This sheet is the visible playing surface of a two-player game console. It lies on a painted steel deck, 513 x 260 mm. Datum: the deck's centre, y to the rear.

- Hide the flush fastener heads in the deck and give a smooth, glossy black surface.
- Leave the deck bare in front of y = -108, where the lid's rubber stops land.
- Stick openings, 25 mm in the deck: (-195, 12) and (69, 12). A 34 mm disc covers each.
- Action buttons, from each stick: (68.5, -9.5), (103, 3), (140.5, 3), and the same three 36 mm further back. Rim 33.5 mm; snap barbs 4 mm wide, 31.4 mm across at mid-width and 31.65 mm across their corners.
- Menu buttons: (±182, 95), (±217.5, 95). Rim 28 mm; barbs 4 mm wide, 25.4 mm across at mid-width and 25.7 mm across their corners.
- The barbs catch under the steel and mustn't load this sheet on their way in.
- Bear 150 N of forearms, and 100 N through an action button's rim.
- 2,000 a year, for dry rooms.

The sheet has to look flawless and carry load, but the steel beneath can do the carrying. I use 2 mm glossy acrylic, bonded over its whole back with transfer tape, so forearm load passes straight into the deck. A thin film would follow the outlines of the fastener heads.

It measures 510 x 220 mm with 3 mm corners, centred 15 mm behind the datum. Its front edge is at y = -95, clear of the lid's stops.

The button holes are 32.2 and 26.2 mm. Holes of 31.4 and 25.4 mm, the size of the relaxed barbs at mid-width, are too small: the barbs' corners catch the acrylic by 0.13 and 0.16 mm a side before they reach the steel. The larger holes clear the corners by about 0.25 mm a side, so the barbs first bend at the steel. The rims still cover the edges by 0.65 and 0.9 mm a side. Under an action button, 100 N on that 67 mm² ring is 1.5 MPa, which acrylic bears easily. The stick holes match the deck's 25 mm.

Laser cutting suits 2,000 a year without a die. It cuts sheet and tape together and leaves a polished edge.

The part in CadQuery (millimetres):

```python
"""Overlay."""

import cadquery as cq

OVERLAY_W, OVERLAY_D, OVERLAY_T, OVERLAY_Y = 510, 220, 2, 15
STICK_X, STICK_Y, STATION_PITCH = -195, 12, 264
ACTION_COLUMNS, ACTION_ROW_PITCH = ((68.5, -9.5), (103, 3), (140.5, 3)), 36  # the front row, from the stick
MENU_X, MENU_Y = (182, 217.5), 95
STICKS = [(STICK_X + k * STATION_PITCH, STICK_Y) for k in range(2)]
ACTIONS = [(x + dx, y + dy + row * ACTION_ROW_PITCH) for x, y in STICKS for row in range(2) for dx, dy in ACTION_COLUMNS]
MENUS = [(side * x, MENU_Y) for side in (-1, 1) for x in MENU_X]
LARGE, SMALL = (33.5, 30, 25.5), (28, 24, 20)  # rim, standard arcade panel hole, cap
BARB_ROOM = 2.2  # over the panel hole, so that the barbs' corners pass clear
STICK_HOLE = 25

overlay = (
    cq.Workplane("XY")
    .center(0, OVERLAY_Y)
    .rect(OVERLAY_W, OVERLAY_D)
    .extrude(OVERLAY_T)
    .edges("|Z")
    .fillet(3)
    .faces(">Z")
    .workplane(origin=(0, 0, 0))
    .pushPoints(ACTIONS)
    .hole(LARGE[1] + BARB_ROOM)
    .pushPoints(MENUS)
    .hole(SMALL[1] + BARB_ROOM)
    .pushPoints(STICKS)
    .hole(STICK_HOLE)
)

result = overlay
```
